This is the common datum for a plate reader's optics and drawer. Positions are x/y in mm from the housing's centre, x right, y back.

Base posts below, for M4 screws: -170/-135, 100/-135, -170/42, 60/10, -150/150, 200/140.

Standing on top:
- chamber end walls: x -203 and 122, y -145 and 12
- read-head rail: x -33, y -115 and -55
- monochromator: x -236 and -136, y 66 and 126
- lamp block: x -86, y 93 and 133
- power supply: x 153 and 227, y 90
- belt idler: 107/30, adjustable along x
- drawer motor's bracket: x -244 and -220, y -6
- rear panel: x -14, 110 and 218, y 167
- air box: 29/-111 and 101/-9; heater: 65/-97 and 65/-23; air probe: 40/3
- drawer catch: x -27.6 and -20.6, y 25; position sensors: -186/14.5, 81/14.5 and -72.5/-55

A 60 mm fan blows up at 65/-60. Air and spills return at -5/-60 into a duct 72 mm wide in y. Cooling air rises behind the chamber. The read head's motor hangs below at -65/-85, its four M3 screws 31 mm apart. Leads pass through 22 mm grommets at 75/85 and -110/0, and 12 mm ones at 107/-60 and -232/-35.

The base's columns for the cover screws, 18 mm thick, pass at -205/170, -35/170, 240/170 and -246/-88. Room: x ±285, y -177 to 183.

A 10 N press on the plate in the open drawer puts 13 N on the right wall. The instrument may weigh 15 kg. Yearly need: 1,000.

The read head, the drawer's walls, the monochromator and the lamp are screwed to one flat plate, so a single face sets their heights.

I choose 5 mm 6061 aluminium. The outline is 150,600 mm², which weighs 2.0 kg; in steel it would be 5.9 kg, over a third of the allowance. Five millimetres also gives an M4 screw seven turns, so the base's screws need no nuts.

The outline and large openings are laser cut, then the screw holes are drilled and those that need a thread are tapped M3 or M4. The front right corner carries nothing, so I leave out 128 x 221 mm and save 0.38 kg.

Notches 22 mm wide clear the columns by 2 mm a side. The return slot is 64 mm long in y, 4 mm inside the duct at each end, so spills fall into the duct. Three 12 x 70 mm slots pass the cooling air. The idler's slot is 10 mm long, which lets an M4 screw move 6 mm to tension the belt.

CAD program (CadQuery, mm):

```python
"""Deck."""

import cadquery as cq

CLEAR = {3: 3.4, 4: 4.5}
channel_xs = (-205, -35, 240)
channel_y = 170
cover_post = (-246, -88)
fan_x = 40
duct_w = 72
lane = -60  # middle of the drawer's path
deck_t = 5
deck_posts = [(-170, -135), (100, -135), (-170, 42), (60, 10), (-150, 150), (200, 140)]
chamber_x = (-199, 118)
end_t = 8
wall_screw_ys = (-145, 12)
travel = (-119, 154)
carriage_l = 44
carriage_x = chamber_x[1] - travel[1] - carriage_l / 2
belt_y, pulley_r, pulley_xs, clamp_x = 23, 6.1, (-232, 107), -12
pulley_y = belt_y + 1 + pulley_r
air_box_x = 65
probe_at = (40, 3)
head_x = -5
guide = (-28, -25)
cam_x = -60
head_flag = (-57, 3)
supply_at, panel_y = (190, 90), 179
harness, chamber_harness, heater_harness, motor_harness = (75, 85), (-110, 0), (107, -60), (-232, -35)
mono_at = (-150, 96)
mono_x = (-100, 28)
slit_x = 21
slit_y = 17
lens_gap = 32
REAR = (fan_x, panel_y)
HEAD = (head_x, lane)
CAM = (head_x + cam_x, lane + guide[1])
AIR = (air_box_x, lane)
SOURCE = (mono_at[0] + slit_x + lens_gap - 3, mono_at[1] + slit_y)


def span(middle, size):
    return middle - size / 2, middle + size / 2


def grid(x, y, dx, dy):
    return [(u, v) for u in span(x, dx) for v in span(y, dy)]


def within(frame, points):
    return [(frame[0] + x, frame[1] + y) for x, y in points]


def window(width, height, r):
    """A rectangle with corners r."""
    return cq.Sketch().rect(width, height).vertices().fillet(r)


wall_xs = chamber_x[0] - end_t / 2, chamber_x[1] + end_t / 2
wall_feet = [(x, y) for x in wall_xs for y in wall_screw_ys]
air_box_screws = [(-36, -51), (36, 51)]
heater_screws = [(0, -37), (0, 37)]
chamber_fan_screws = grid(0, 0, 50, 50)
rail_screws = [(guide[0], guide[1] + y) for y in (-30, 30)]
mono_feet = grid(sum(mono_x) / 2, 0, 100, 60)
source_feet = [(14, -20), (14, 20)]
supply_feet = within(supply_at, [(-37, 0), (37, 0)])
panel_feet = [(x, -12) for x in (-54, 70, 178)]
BRACKET = (pulley_xs[0], pulley_y)
bracket_feet = [(x, -36) for x in (-12, 12)]
CATCH = (carriage_x + clamp_x + 2.4, belt_y + 2)
catch_screws = [(x, 0) for x in (40, 47)]
sensor_screw = 10.5  # from the sensor's beam
sensor_screws = [
    *[(carriage_x + clamp_x + x, belt_y + 2 - sensor_screw) for x in (travel[0] + 3, travel[1] - 3)],
    (head_x + head_flag[0] - sensor_screw, lane + head_flag[1] + 2),  # off centre: the flag cuts its beam once a turn
]

m3 = (within(AIR, air_box_screws + heater_screws + chamber_fan_screws) + within(HEAD, rail_screws)
      + sensor_screws + within(CATCH, catch_screws) + [probe_at])

deck = (
    cq.Workplane("XY")
    .polyline([(-262, -166), (130, -166), (130, 55), (258, 55), (258, 178), (-262, 178)])
    .close()
    .extrude(deck_t)
    .edges("|Z")
    .fillet(5)
    .copyWorkplane(cq.Workplane("XY", origin=(0, 0, deck_t)))
)

# notches for the base's columns
deck = (
    deck.pushPoints([(x, channel_y + 4.5) for x in channel_xs])
    .placeSketch(window(22, 31, 10))
    .cutBlind(-deck_t)
    .pushPoints([((-280 + cover_post[0] + 11) / 2, cover_post[1])])
    .placeSketch(window(cover_post[0] + 11 + 280, 22, 10))
    .cutBlind(-deck_t)
)

deck = (
    deck.pushPoints([(x, 100) for x in (38, 54, 100)])  # cooling air
    .placeSketch(window(12, 70, 5.5))
    .cutBlind(-deck_t)
    .pushPoints([HEAD])  # warm air and spills go down to the duct
    .placeSketch(window(26, duct_w - 8, 5))
    .cutBlind(-deck_t)
    .pushPoints([(pulley_xs[1], pulley_y)])  # the idler slides to tension the belt
    .placeSketch(window(10, 5, 2.4))
    .cutBlind(-deck_t)
)

result = (
    deck.pushPoints([CAM]).hole(23)
    .pushPoints([AIR]).hole(56)
    .pushPoints([harness, chamber_harness]).hole(22)
    .pushPoints([heater_harness, motor_harness]).hole(12)
    .pushPoints(m3).hole(3)
    .pushPoints(deck_posts + within(REAR, panel_feet) + within(BRACKET, bracket_feet)).hole(4)
    .pushPoints(within(CAM, grid(0, 0, 31, 31)) + supply_feet).hole(CLEAR[3])
    .pushPoints(wall_feet + within(mono_at, mono_feet) + within(SOURCE, source_feet)).hole(CLEAR[4])
)
```
